Where a robot's turning neck enters its body, a fixed ring closes the gap and lets six microphones hear. Heights count from the top of the microphone board, radii from the neck's axis. The body's opening has a radius of 49 mm at about 5 mm up; the neck's round foot, 31.5 mm in radius, turns 16.4 mm up, and the parts inside it reach 26 mm. The microphones lie at 43 mm radius, every 60 degrees, in rubber boots 7 mm wide and 2.3 mm high, each with a dust mesh. The board has three screw holes at 39 mm radius. A head pushed down too far can land on the ring with about 15 N. Indoors, with dust; 2,000 a year.

The ring must bridge from 49 mm radius down to the neck, and bring sound to each microphone without leaks. I mould it in silver-grey ABS as a hollow flare with a 2 mm wall. It starts at 48.7 mm radius and ends 15.4 mm up, 1 mm under the turning foot. Its bore of 29 mm radius clears the neck's inner parts by 3 mm.

Six tubes hang inside, one over each microphone. They end 2 mm above the board, so they squeeze the 2.3 mm boots by 0.3 mm and seal on them. Each has a hole of about 1.7 mm at the surface. Tube and boot make a port about 6 mm long, whose quarter-wave resonance is near 343/(4 x 0.006) = 14 kHz, above speech.

Three 5 mm posts stand on the board and take tapping screws from below, so none shows. If one post took the whole 15 N, it would see under 1 MPa.

The model, in FreeCAD:

```python
"""Neck collar. z counts from the ground under the robot; the top of the microphone board is z = 276.6."""

import math
import FreeCAD as App
import Part
from FreeCAD import Vector

SEAM = 0.3  # gap between shells
PILOT = {2.2: 1.7, 2.9: 2.3, 4.2: 3.45}  # cored holes for tapping screws
PCB = 1.6
COLLAR_R, COLLAR_Z, COLLAR_BORE, COLLAR_TOP = 49, 281.3, 29, 292
MIC_RING, MICS, MIC_HOLE = 43, 6, 1.5
MIC_BOOT = (7, 2.3)
BOOT_SQUEEZE = 0.3
COLLAR_SCREW_RING = 39
MIC_BOARD_Z = 275
NECK_R = 31.5


def sin(degrees):
    return math.sin(math.radians(degrees))


def cos(degrees):
    return math.cos(math.radians(degrees))


def tan(degrees):
    return math.tan(math.radians(degrees))


def cone(d, start, end, draft=0.75):
    """A round post or core pin along z: d across at start, and wider by its draft toward end."""
    length = abs(end - start)
    return Part.makeCone(d / 2, d / 2 + length * tan(draft), length, Vector(0, 0, start), Vector(0, 0, end - start))


def pilot(screw, mouth, floor):
    """The cored hole for a tapping screw."""
    return cone(PILOT[screw], mouth, floor, -0.55)


def collar_screws():
    return [Vector(COLLAR_SCREW_RING * cos(turn), COLLAR_SCREW_RING * sin(turn), 0) for turn in (90, 210, 330)]


def mic_places():
    return [Vector(MIC_RING * cos(360 * k / MICS), MIC_RING * sin(360 * k / MICS), 0) for k in range(MICS)]


def flare(depth, bore, hem, skirt):
    """The collar's hollow flare, filled down to hem, depth under the skin."""
    r = COLLAR_R - SEAM - skirt
    top = COLLAR_TOP - depth
    rim = Vector(r, 0, COLLAR_Z - 0.6 * depth)
    middle = Vector(40 - 0.5 * depth, 0, COLLAR_Z + 4.4 - 0.85 * depth)
    neck = Vector(NECK_R + 0.5 - 0.3 * depth, 0, top)
    arc = Part.Arc(rim, middle, neck).toShape()
    lines = Part.makePolygon([
        neck,
        Vector(bore, 0, top),
        Vector(bore, 0, hem),
        Vector(r + 0.02 * (COLLAR_Z - hem), 0, hem),
        rim,
    ])
    profile = Part.Face(Part.Wire([arc] + lines.Edges))
    return profile.revolve(Vector(0, 0, 0), Vector(0, 0, 1), 360)


board = MIC_BOARD_Z + PCB

# sound tubes, which press on the microphones' boots
tube = cone(4.6, board + MIC_BOOT[1] - BOOT_SQUEEZE, COLLAR_TOP)
posts = [tube.translated(place) for place in mic_places()]
posts += [cone(5, board, COLLAR_TOP).translated(place) for place in collar_screws()]
under_skin = flare(1, COLLAR_BORE - 2, board - 1, 0.5)
posts = [post.common(under_skin) for post in posts]

collar = flare(0, COLLAR_BORE, COLLAR_Z - 4, 0)
collar = collar.cut(flare(2, COLLAR_BORE - 1, board, 2))
collar = collar.multiFuse(posts).removeSplitter()
for place in mic_places():
    collar = collar.cut(cone(MIC_HOLE, COLLAR_TOP, board, 0.55).translated(place))
for place in collar_screws():
    collar = collar.cut(pilot(2.2, board, COLLAR_Z + 1.5).translated(place))

result = collar
Part.show(result)
```
